Customers bolt a load frame to the sides of our robot. At each front corner, the frame needs a flat face on the end of a 50 square cross tube.

Take the tube's axis as the datum, x rearward and z up. The frame's two M10 bolts come at (56, −62) and (56, 52). The mounting face lies 4 beyond the tube's end, so that nothing on the tube touches the frame. The body's side is 24 inboard of that face, and the nuts must fit between.

Ahead of the tube a leg cover comes back to x −19, so keep behind x −15.

Of the 500 kg load, a quarter rests here: 1.2 kN downward at the bolts. Mud and rain reach it. Eighty are needed each year.

The load acts in the plane of the face, so a flat plate carries it easily: 1.2 kN with a lever of 31 behind the tube is only 37 N m on a section 145 high. I laser-cut it from S235 and powder-coat it after welding.

Thickness follows from the tube. The tube ends 4 below the mounting face, so the plate must be thicker than that to reach it at all. At 6.35 it overlaps the tube's end by 2.35, and the weld stays below the face. Behind it 17.6 remain to the body for the M10 nuts.

The plate starts at x 4 and so keeps well clear of the leg cover. This makes it a C that holds the tube above, below and behind, in a cut-out with 0.15 of play each side. It ends 16 behind the centres of the 11 bolt holes. With no handed features, it serves both sides.

The part in CadQuery (millimetres):

```python
"""Front mounting plate, drawn flat about the tube's axis: x is rearward, y is up (the brief's z) and the thickness runs along z."""

import cadquery as cq

T6 = 6.35
CLEAR = {3: 3.4, 4: 4.5, 5: 5.5, 6: 6.6, 8: 9, 10: 11, 12: 13.5, 16: 16.5, 20: 20.5}
CROSS_TUBE = 50

window = (
    cq.Workplane("XY")
    .rect(CROSS_TUBE + 0.3, CROSS_TUBE + 0.3)
    .extrude(T6)
    .edges("|Z")
    .fillet(6)
)

p = (
    cq.Workplane("XY")
    .polyline([(4, -78), (72, -78), (72, 67), (4, 67)])
    .close()
    .extrude(T6)
    .edges("|Z and <X")
    .fillet(4)
    .edges("|Z and >X")
    .fillet(10)
    .cut(window)
    .faces(">Z")
    .workplane(origin=(0, 0, T6))
    .pushPoints([(56, -62), (56, 52)])
    .hole(CLEAR[10])
)

result = p
```
